To take the backlash out of a dial indicator's gears, a light torque of 0.04 to 0.15 N mm must act on the last arbor throughout its 286° of anticlockwise travel, seen from the front, always opposing it. With that arbor's axis as datum, a 2.02 mm seat behind a 3 mm shoulder and a pressed collar take the inner end; a fixed post at (4.2, -7.2) mm, with a neck 2 mm across and 0.5 mm wide, takes the outer end. A 1.4 mm arbor turns at (6.7, -2.4) mm, a wheel runs 0.5 mm in front of the shoulder's face and a bridge lies 1.2 mm behind it. Coils must not rub, the place is dry and closed, and 10,000 a year are needed.

A flat spiral fits the shallow gap. It is coiled from phosphor bronze strip, 0.3 mm wide and 0.1 mm thick, which is elastic and solders well.

About 190 mm of strip gives 0.045 N mm when preloaded by half a turn, and 0.12 N mm after 286° more. The bending stress is then 6 x 0.12 / (0.3 x 0.1²) = 240 MPa. Seen from the front it runs outward clockwise, so the arbor's travel winds it up.

From the third on, each half turn is 6.5% wider than the last, leaving at least 0.12 mm between coils as fitted. A straight 7.2 mm tail runs to the post and clears the neighbouring arbor by 0.6 mm.

Each end is an eye bent through 220°. The inner one is clamped flat between collar and shoulder, and the outer one snaps into the post's neck and is soldered. An end that could swivel would let the coils shift and rub.

The part in CadQuery (millimetres):

```python
"""Hairspring."""

from math import cos, radians, sin
import cadquery as cq

FIT_D = 2.02
HAIR_T, HAIR_W, HAIR_TAIL, HAIR_EYE = 0.1, 0.3, 7.2, 220
HAIR_R, HAIR_TURNS, HAIR_GROWTH = 1.7, 9, 1.065  # each half turn is so much wider, and the coils stay apart when wound
STUD_NECK_D = 2


def polar(r, angle, about=(0, 0)):
    return about[0] + r * cos(radians(angle)), about[1] + r * sin(radians(angle))


HAIR_REACH = [(FIT_D + HAIR_T) / 2, *(HAIR_R * HAIR_GROWTH ** k for k in range(2 * HAIR_TURNS + 1))]
HAIR_RADII = [(inner + outer) / 2 for inner, outer in zip(HAIR_REACH, HAIR_REACH[1:])]
HAIR_START, HAIR_HEADING, HAIR_EYE_R = polar(-HAIR_REACH[0], HAIR_EYE), polar(1, HAIR_EYE + 90), (STUD_NECK_D + HAIR_T) / 2

path = (
    cq.Workplane("XY")
    .moveTo(*HAIR_START)
    .threePointArc(polar(-HAIR_REACH[0], HAIR_EYE / 2), (-HAIR_REACH[0], 0))
)
side = 1
for r, reach in zip(HAIR_RADII, HAIR_REACH[1:]):
    path = path.threePointArc((side * (reach - r), side * r), (side * reach, 0))
    side = -side

tail_eye = (HAIR_REACH[-1] - HAIR_EYE_R, -HAIR_TAIL)
path = (
    path.lineTo(HAIR_REACH[-1], -HAIR_TAIL)
    .threePointArc(polar(HAIR_EYE_R, -HAIR_EYE / 2, tail_eye), polar(HAIR_EYE_R, -HAIR_EYE, tail_eye))
    .wire()
)

result = (
    cq.Workplane(cq.Plane(origin=(*HAIR_START, 0), xDir=(0, 0, 1), normal=(*HAIR_HEADING, 0)))
    .rect(HAIR_W, HAIR_T)
    .sweep(path, transition="transformed")
)
```
